Sizes in mm; positions run back from the front edge; R is radius.

- Job: rear body of a 16 A cable plug, screwed on by hand.
- Front housing: male thread 48 × 3.75, end face at 11.35. Its stop, 11.6 wide, reaches R25.8 and 1.75 deep.
- A 40 × 2 O-ring seals that end face.
- Terminal block: within R17.3, to 43 deep. Its rim pushes back 150 N at 11.35, R18.1 to 19.2.
- Locking slide: 9 wide, R22.5 to 24.5, in line with the stop; it locks into a notch, 11.6 wide, in the front housing's thread. Locked, its latch sits at 19.3; only a screwdriver may reach it.
- Socket lid: hooks a face at 38.3, R30.5, opposite the slide.
- Nut: thread 35 × 1.5, 90.8 to 97; three sprung pawls at R16.7.
- Collet: R13.4, eight fingers, 3 mm gaps, closed by a cone, 25° to the axis, from 72.5.
- Loads: 3.5 N·m, 80 N cable pull.
- Outdoors, IP54, wet gloves, 850 °C glow wire.
- 300,000 yearly.

One moulding in flame-retardant PA6 carries both threads, the lug and the funnel, so the body has no lengthwise seam to seal.

- **Shutting:** a tooth in the mouth, 3 mm long, meets the stop. At 3.5 N·m it sees 3.5 / 0.025 = 140 N. The collar's floor, at 11.6 mm, is then still 0.25 mm clear. With a 1.25 mm groove, the O-ring is held at 1.5 mm, a 25% squeeze. On a stop 1.75 mm deep the tooth would bear over only 1.7 × 1.75 mm, at 47 MPa, and damp PA6 yields near 45 MPa. The front housing's designer is therefore asked to make the stop 1 mm longer, 2.75 mm deep: they then meet over 1.7 × 2.75 mm, at 30 MPa. On the last turn the tooth first passes behind this longer stop, 0.5 mm clear.
- **Lock:** the slide's channel runs outside the O-ring, so water in it stays outside the seal. A window exposes the latch.
- **Bore:** it sits 0.5 mm towards the lug. This leaves about 1.9 mm of wall under the waisted pad, against 1.4 mm if centred.
- **Lug:** hollowed from both sides to a 1.8 mm web, which avoids a thick lump that would sink.
- **Rear:** four keys between the collet's fingers stop it turning. Two toothed combs lift the three pawls 0.6 mm, six times a turn.
- **Surface:** studs 0.22 mm high help wet gloves and still release from the mould.

The model, in build123d:

```python
"""Grip housing."""

from math import radians, tan
from build123d import *

DRAFT = 0.6
SLOPE = tan(radians(DRAFT))
PLAY, RUNNING_PLAY = 0.2, 0.3
FLANGE_R = 27.2
SPIGOT_R = 24
STOP_R, STOP_L = 25.8, 3  # ends the grip's turn with the slide at its notch; 2 long would yield
LOCK_NOTCH_W = 11.6
COLLAR_L, BLEND_X, BLEND_R = 11.5, -17.8, 20.2
BARREL_X, BARREL_R = -16, 22
BARREL_END, BARREL_END_R = -67, 20.8
FLARE_R, FLARE_X, FLARE_END = 24.3, -71.5, -75
NECK_R, NIB_ANGLE, NIB_END = 16, 90, -83
NIB_SECTION = [(-0.5, NECK_R - 0.4), (0, NECK_R + 0.6), (0.5, NECK_R + 0.6), (3.5, NECK_R - 0.6)]
COLLAR_DEPTH, BORE_R, BORE_DROP, BORE_END = 11.6, 18.1, 0.5, -72.5
GLAND_R, GLAND_PITCH, GLAND_X = 17.5, 1.5, -90.8
COMB_R, COMB_TEETH, COMB_ANGLES = 17.3, 10, (-65, -112)
COMB_SECTION = [(-1.5, NECK_R - 0.5), (-0.6, COMB_R), (0.4, COMB_R), (5.5, NECK_R - 1.1)]
COMB_GROOVE = [(-0.6, COMB_R), (-0.15, COMB_R - 0.8), (0.15, COMB_R - 0.8), (0.6, COMB_R)]
NECK_END, NECK_BORE_R = -97, 13.6
FUNNEL_X, FUNNEL_END, FUNNEL_ANGLE = BORE_END, -59, 25
FUNNEL_WALL, FUNNEL_KEY_W = 2, 1.6
GROOVE_R, GROOVE_W, GROOVE_DEPTH = 21.75, 2.65, 1.25
BAND_DEPTH, PAD_DROP = 0.9, 2
BAND_EDGE = [[(-67, 22), (-57, 11.9), (-45.5, 3.5)], [(-55, 2.8), (-42, -5.6), (-15, -20)]]
PAD_EDGE = [[(-62, 22), (-49, 11.6), (-29.5, 0.3)], [(-39, -0.4), (-33, -4.3), (-26.5, -8)],
            [(-26.5, -8), (-21, -8), (-17.5, -3)]]
PAD_PROFILE = [(BARREL_X, BARREL_R), (-32, 21, 100), (-57, 23, 40), (-64, 22.3)]
STUD_R, STUD_H, STUD_ROW, STUD_MARGIN = 0.85, 0.22, 1.55, 1.3
PAD_STUDS_X, PAD_STUDS_END, PAD_STUD_ANGLE = -20.5, -59, 7
LUG_R, LUG_FOOT_R = 30.5, 20  # the lid of an IEC 60309-2 socket hooks behind it
LUG_TOP_W, LUG_FOOT_W, LUG_WEB = 4.4, 9, 1.8
LUG_SIDE = [(-17, LUG_FOOT_R), (-34, LUG_R, 0.6), (-38.3, LUG_R, 0.6), (-38.3, 25.3), (-51, LUG_FOOT_R)]
LUG_HOLLOW = [(-25.5, 23, 0.4), (-36.6, 29.6, 0.8), (-36.6, 24.5), (-41, 22.6, 0.2)]
POCKET_END, POCKET_TOP_W, POCKET_FOOT_W, POCKET_BLEND = -23.9, 12.3, 14.4, 2
BRIDGE_X, WINDOW_X, WINDOW_L, WINDOW_W = -21.8, -19.6, 7, 6
SLIDE_R, SLIDE_T, SLIDE_W = 22.5, 2, 9
FOOT_Z = 20
FINGERS, FINGER_R, FINGER_T = 8, 12.5, 1.4
BELOW = Plane((0, 0, 0), x_dir=(1, 0, 0), z_dir=(0, 1, 0))  # side view with the radius downward


def outline(*corners):
    """A polygon; a third number rounds that corner."""
    with BuildSketch() as sketch:
        Polygon(*[corner[:2] for corner in corners], align=None)
        for x, y, *radius in corners:
            if radius:
                fillet(sketch.vertices().sort_by_distance((x, y, 0))[0], *radius)
    return sketch.sketch


def turned(*corners):
    """The outline (x, radius) revolved about X."""
    with BuildPart() as part:
        with BuildSketch(BELOW):
            add(outline(*corners))
        revolve(axis=Axis.X)
    return part.part


def rod(x0, x1, r):
    return turned((x0, 0), (x0, r), (x1, r), (x1, 0))


def prism(plane, depth, *corners, both=True):
    with BuildPart() as part:
        with BuildSketch(plane):
            add(outline(*corners))
        extrude(amount=depth, dir=plane.z_dir, both=both)
    return part.part


def wedge(x0, w0, x1, w1, *radius):
    """A bar that rises from the axis, w0 wide at x0, where it may be rounded, and w1 wide at x1."""
    return prism(Plane.XY, LUG_R, (x0, -w0 / 2, *radius), (x1, -w1 / 2), (x1, w1 / 2), (x0, w0 / 2, *radius), both=False)


def around(count, start=0):
    return [Rot(start + 360 * i / count, 0, 0) for i in range(count)]


def across(place, x):
    """The plane square to the axis at x, with that place's y and z."""
    return Plane(place * Plane.YZ.location).offset(x)


def studs(surface, x0, x1, step, keep):
    """Staggered rows of low domes on a turned surface, wherever keep(point) holds."""
    dome, domes = Rot(0, 90, 0) * Solid.make_sphere(STUD_R), []
    for row in range(int((x0 - x1) / STUD_ROW) + 1):
        x = x0 - row * STUD_ROW
        r = max(point.Z for point, _ in surface.find_intersection_points(Axis((x, 0, 0), (0, 0, 1))))
        for i in range(-int(120 / step), int(120 / step)):
            place = Rot((i + row % 2 / 2) * step, 0, 0) * Pos(x, 0, r)
            if keep(place.position):
                domes.append(place * Pos(0, 0, STUD_H - STUD_R) * dome)
    return domes


def slide_way():
    """The channel in which the locking slide runs, outside the O-ring."""
    low, high, width, draft = SLIDE_R - PLAY / 2, SLIDE_R + SLIDE_T + PLAY, SLIDE_W + RUNNING_PLAY, -BRIDGE_X * SLOPE
    with BuildPart() as way:
        add(turned((BRIDGE_X, low), (BRIDGE_X, high), (0, high + draft), (0, low - draft)))
        add(wedge(BRIDGE_X, width, 0, width + 2 * draft), mode=Mode.INTERSECT)
    return way.part


def side_field(arcs):
    """Side view of the band or the pad: its edge in arcs, closed over the top of the grip."""
    with BuildSketch() as field:
        with BuildLine():
            for arc in arcs:
                ThreePointArc(*arc)
            for arc, following in zip(arcs, arcs[1:]):
                if arc[2] != following[0]:
                    Line(arc[2], following[0])
            Polyline(arcs[-1][2], (0, 0), (0, FLANGE_R), (arcs[0][0][0], FLANGE_R), arcs[0][0])
        make_face()
    return field.face()


def grip_barrel():
    """A plain cone with a sunken band round a waisted, studded pad."""
    band, field = side_field(BAND_EDGE), side_field(PAD_EDGE)
    waist = turned((PAD_PROFILE[0][0], 0), *PAD_PROFILE, (PAD_PROFILE[-1][0], 0))

    def on_pad(p):
        spot = (p.X, p.Z - PAD_DROP, 0)
        by_pocket = p.X > POCKET_END - 1 and abs(p.Y) < POCKET_FOOT_W / 2 + 1
        return field.is_inside(spot) and field.outer_wire().distance_to(spot) > STUD_MARGIN and not by_pocket

    with BuildPart() as pad:
        with Locations((0, 0, -PAD_DROP)):
            add(waist)
        extrude(Plane.XZ * field, FLANGE_R, both=True, mode=Mode.INTERSECT)
    with BuildPart() as barrel:
        for depth, cut in ((0, band), (BAND_DEPTH, field)):
            add(turned((BARREL_X, 0), (BARREL_X, BARREL_R - depth), (BARREL_END, BARREL_END_R - depth), (BARREL_END, 0)))
            extrude(Plane.XZ * cut, FLANGE_R, both=True, mode=Mode.SUBTRACT)
        add(pad.part)
    domes = studs(waist, PAD_STUDS_X, PAD_STUDS_END, PAD_STUD_ANGLE, on_pad)
    return barrel.part, [Pos(0, 0, -PAD_DROP) * dome for dome in domes]


def grip_front_room():
    """Collar thread, O-ring groove and wiring space, back to the outside of the funnel."""
    floor = -COLLAR_DEPTH
    with BuildPart() as room:
        with Locations((0, 0, -BORE_DROP)):
            add(turned((floor, 0), (floor, BORE_R), (BORE_END, BORE_R + (BORE_END - floor) * SLOPE, 0.8), (BORE_END, 0)))
        add(turned((FUNNEL_X, 0), (FUNNEL_X, NECK_BORE_R + FUNNEL_WALL), (FUNNEL_END, funnel_r(FUNNEL_END) + FUNNEL_WALL, 0.6),
                   (FUNNEL_END, 0)), mode=Mode.SUBTRACT)
        add(turned((0, 0), (0, STOP_R + PLAY), (-STOP_L, STOP_R + PLAY), (-STOP_L, SPIGOT_R), (floor, SPIGOT_R),
                   (floor, GROOVE_R), (floor - GROOVE_DEPTH, GROOVE_R), (floor - GROOVE_DEPTH, GROOVE_R - GROOVE_W),
                   (floor, GROOVE_R - GROOVE_W), (floor, 0)))
        # Tooth that meets the front housing's stop; it can be seen until the grip is shut
        with BuildSketch(Plane.YZ):
            with Locations((LOCK_NOTCH_W / 2, 0)):
                Rectangle(LOCK_NOTCH_W / 2, FLANGE_R, align=Align.MIN)
            Circle(SPIGOT_R + 0.1, mode=Mode.SUBTRACT)
        extrude(amount=-STOP_L, mode=Mode.SUBTRACT)
    return room.part


def funnel_r(x):
    return NECK_BORE_R - (x - FUNNEL_X) * tan(radians(FUNNEL_ANGLE))


def grip_rear_room():
    """Neck bore and funnel, with four keys that stand between the collet's fingers."""
    mouth_r, key_r = NECK_BORE_R + (FUNNEL_X - NECK_END) * SLOPE, FINGER_R - FINGER_T
    with BuildPart() as room:
        add(turned((NECK_END, 0), (NECK_END, mouth_r + 0.5), (NECK_END + 1.2, mouth_r), (FUNNEL_X, NECK_BORE_R),
                   (FUNNEL_END, funnel_r(FUNNEL_END)), (FUNNEL_END, 0)))
        with Locations(around(4, 180 / FINGERS)):
            add(prism(Plane.XZ, FUNNEL_KEY_W / 2, (FLARE_END, key_r + 0.1), (FUNNEL_X + 6, key_r), (FUNNEL_X + 6, NECK_R),
                      (FLARE_END, NECK_R)), mode=Mode.SUBTRACT)
    return room.part


def flare_groove():
    # Cores out the flare from behind
    return turned((FLARE_END, FLARE_R - 5.2), (FLARE_END, FLARE_R - 2), (FLARE_X, FLARE_R - 3, 0.6), (FLARE_X, FLARE_R - 5, 0.6))


def pocket_openings():
    """The window over the latch, and the bay for the slide's head."""
    with BuildPart() as openings:
        with BuildSketch(Plane.XY.offset(SLIDE_R + 1)), Locations((WINDOW_X + WINDOW_L / 2, 0)):
            RectangleRounded(WINDOW_L, WINDOW_W, 0.5)
        with BuildSketch(Plane.XY.offset(FOOT_Z - PLAY)), Locations(((POCKET_END + BRIDGE_X) / 2, 0)):
            Rectangle(BRIDGE_X - POCKET_END, SLIDE_W + 2 * PLAY)
        extrude(amount=8)
    return openings.part


def lid_lug():
    with BuildPart() as lug:
        add(prism(BELOW, LUG_FOOT_W, *LUG_SIDE))
        add(prism(Plane.YZ, -BARREL_END, (-LUG_FOOT_W / 2, -LUG_FOOT_R), (LUG_FOOT_W / 2, -LUG_FOOT_R),
                  (LUG_TOP_W / 2, -LUG_R), (-LUG_TOP_W / 2, -LUG_R)), mode=Mode.INTERSECT)
        hollow = prism(BELOW.offset(LUG_WEB / 2), LUG_FOOT_W, *LUG_HOLLOW, both=False)
        add([hollow, hollow.mirror(Plane.XZ)], mode=Mode.SUBTRACT)
    return lug.part


def grip_collar():
    """The collar, and the slide's pocket flush with it, blended into the shoulder."""
    section = [(-POCKET_FOOT_W / 2, NECK_R), (POCKET_FOOT_W / 2, NECK_R), (POCKET_TOP_W / 2, LUG_R), (-POCKET_TOP_W / 2, LUG_R)]
    bar = prism(Plane.YZ, POCKET_END, *section, both=False)
    with BuildPart() as pocket:
        add(bar & rod(POCKET_END, -COLLAR_L / 2, FLANGE_R))
        split(bisect_by=Plane((POCKET_END, 0, NECK_R), z_dir=(1, 0, -0.06)))
        fillet([edge for edge in pocket.edges() if edge.center().Z > BLEND_R and edge.center().X < -COLLAR_L], 0.7)
    with BuildPart() as collar:
        add([bar, turned((0, 0), (0, FLANGE_R), (-COLLAR_L, FLANGE_R, 4), (BLEND_X, BLEND_R, 3),
                         (POCKET_END, BLEND_R - 1.8), (POCKET_END, 0))])
        creases = collar.edges().filter_by_position(Axis.X, POCKET_END + 1, -1).filter_by_position(Axis.Z, NECK_R, FLANGE_R)
        fillet(creases.filter_by(GeomType.CIRCLE, reverse=True), POCKET_BLEND)
        add(turned((0, 0), (0, FLANGE_R, 0.5), (-COLLAR_L - 1, FLANGE_R, 4), (BLEND_X - 3, BLEND_R), (BLEND_X - 3, 0)),
            mode=Mode.INTERSECT)
        add(pocket.part)
    return collar.part


def ratchet_comb():
    """Its teeth lie on the gland thread's helix, so that the nut's thread runs between them.
    The nut's pawls ride over them, and meet their steep side in loosening."""
    with BuildPart() as comb:
        add(prism(Plane.YZ, FLARE_END - GLAND_X + GLAND_PITCH, *COMB_SECTION, both=False))
        with Locations((GLAND_PITCH, 0)), GridLocations(GLAND_PITCH, 0, COMB_TEETH, 1, align=Align.MIN):
            add(prism(Plane.XZ, NECK_R, *COMB_GROOVE), mode=Mode.SUBTRACT)
    return comb.part


barrel, domes = grip_barrel()
with BuildPart() as grip:
    add([barrel, grip_collar(), lid_lug()])
    # Flare, neck and gland thread, with a ramp at each end for the nut's pawls
    add(turned((BARREL_END, 0), (BARREL_END, BARREL_END_R), (BARREL_END - 1.5, BARREL_END_R, 3),
               (FLARE_X, FLARE_R, 2.5), (FLARE_END, FLARE_R, 1.5), (FLARE_END, NECK_R, 0.8), (GLAND_X + 1.5, NECK_R),
               (GLAND_X, GLAND_R), (NECK_END + 1.2, GLAND_R), (NECK_END, GLAND_R - 1.2), (NECK_END, 0)))
    # A low nib, under the crests of the nut's thread, and the ratchet's combs opposite
    add(prism(across(Rot(NIB_ANGLE, 0, 0), GLAND_X), NIB_END - GLAND_X, *NIB_SECTION, both=False))
    with Locations([Rot(angle, 0, 0) * Pos(GLAND_X + GLAND_PITCH * angle / 360, 0, 0) for angle in COMB_ANGLES]):
        add(ratchet_comb())
    for room in (grip_front_room(), grip_rear_room(), flare_groove(), slide_way(), pocket_openings()):
        add(room, mode=Mode.SUBTRACT)
    add(domes)

result = grip.part
```
